The length of a worn robotic arm is set by sliding three rods through a plastic block. This part sits on the block and locks them at any setting.

Positions are from the middle rod's axis, on the block's top face; x outward, y forward.

- Rods: 8 mm hard aluminium, at y = 0 and ±14, tied together at both ends.
- Block: two M3 threaded inserts, 5 mm deep, at x = −6.5, y = ±7. Its top face runs from x = −11 to 9, where a rib rises out of a 4 mm root radius.
- The cap over the rods' upper ends stands 26 mm above the face and must be able to come down by at least 8 mm.
- Hold 150 N along the rods, both ways.
- One hex key, reached from the front, changes the setting.
- Indoor use; five units yearly.

Because the rods are tied together, locking one locks all three. A single M4 screw enters from the front end and presses on the front rod. At 1 N m it pushes with roughly 1,250 N. With friction of 0.15 on both sides of the rod that holds about 375 N, against the 150 asked.

A plastic thread would creep under that push, so the collar is 6061-T6. Its 48 mm length leaves 6 mm of metal ahead of the front rod, all of it threaded. The rod holes are 8.1 mm and milled in one set-up with the bolt holes, so that the rods do not bind.

The 17 mm height leaves the cap 9 mm to come down, and the collar's top then stops it. Across, 17 mm ends where the rib's root radius begins. The M3 heads sink 6.5 mm into 6 mm wells, set between the rods with 2.5 mm of wall to their holes and 1.5 mm to the edge.

CAD program (build123d, mm):

```python
"""Rod collar. Bolted to the shoulder block. Its screw bears on the front rod, and so locks the arm's length both ways.

Here x = 0 is the collar's own middle, and the rods' axes lie at x = 2.5; z = 0 is the block's top face.
"""

from build123d import *

CLEAR = {2.5: 2.9, 3: 3.4, 4: 4.5, 5: 5.5}
LEAD_IN = 0.5
BLOCK_IN = 77
ROD_D = 8
ROD_X = 88
ROD_PITCH = 14
ROD_YS = (-ROD_PITCH, 0, ROD_PITCH)
COLLAR_X, COLLAR_Y, COLLAR_H, COLLAR_CORNER = 17, 48, 17, 3
COLLAR_AT = BLOCK_IN + COLLAR_X / 2
COLLAR_ROD = ROD_X - COLLAR_AT
COLLAR_BOLTS, COLLAR_WELL, COLLAR_SINK = [(-4, y) for y in (-ROD_PITCH / 2, ROD_PITCH / 2)], 6, 6.5
HANGING = (Align.CENTER, Align.CENTER, Align.MAX)


def at(origin, z=(0, 0, 1), x=None):
    return Plane(origin, x_dir=x, z_dir=z).location


def on(seat, points, z=0, turned=False):
    """Places on a seat's face, or turned over to look the other way."""
    return [seat * Pos(x, y, z) * Rot(180 * turned, 0, 0) for x, y in points]


def bore(places, d, depth):
    """Flat-bottomed holes, down the z of each place."""
    with Locations(*places):
        Cylinder(d / 2, depth, align=HANGING, mode=Mode.SUBTRACT)


def mouth(places, d):
    """A lead-in round the mouth of a bore."""
    with Locations(*places):
        Cone(d / 2, d / 2 + LEAD_IN, LEAD_IN, align=HANGING, mode=Mode.SUBTRACT)


COLLAR_SCREW = at((COLLAR_ROD, COLLAR_Y / 2, COLLAR_H / 2), (0, 1, 0))

with BuildPart() as collar:
    with BuildSketch():
        RectangleRounded(COLLAR_X, COLLAR_Y, COLLAR_CORNER)
    extrude(amount=COLLAR_H)
    holes = on(Pos(), [(COLLAR_ROD, y) for y in ROD_YS], COLLAR_H)
    bore(holes, ROD_D + 0.1, COLLAR_H)
    mouth(holes, ROD_D + 0.1)
    bore([COLLAR_SCREW], 4, COLLAR_Y / 2 - ROD_PITCH)
    bore(on(Pos(), COLLAR_BOLTS, COLLAR_H), CLEAR[3], COLLAR_H)
    bore(on(Pos(), COLLAR_BOLTS, COLLAR_H), COLLAR_WELL, COLLAR_SINK)

result = collar.part
```
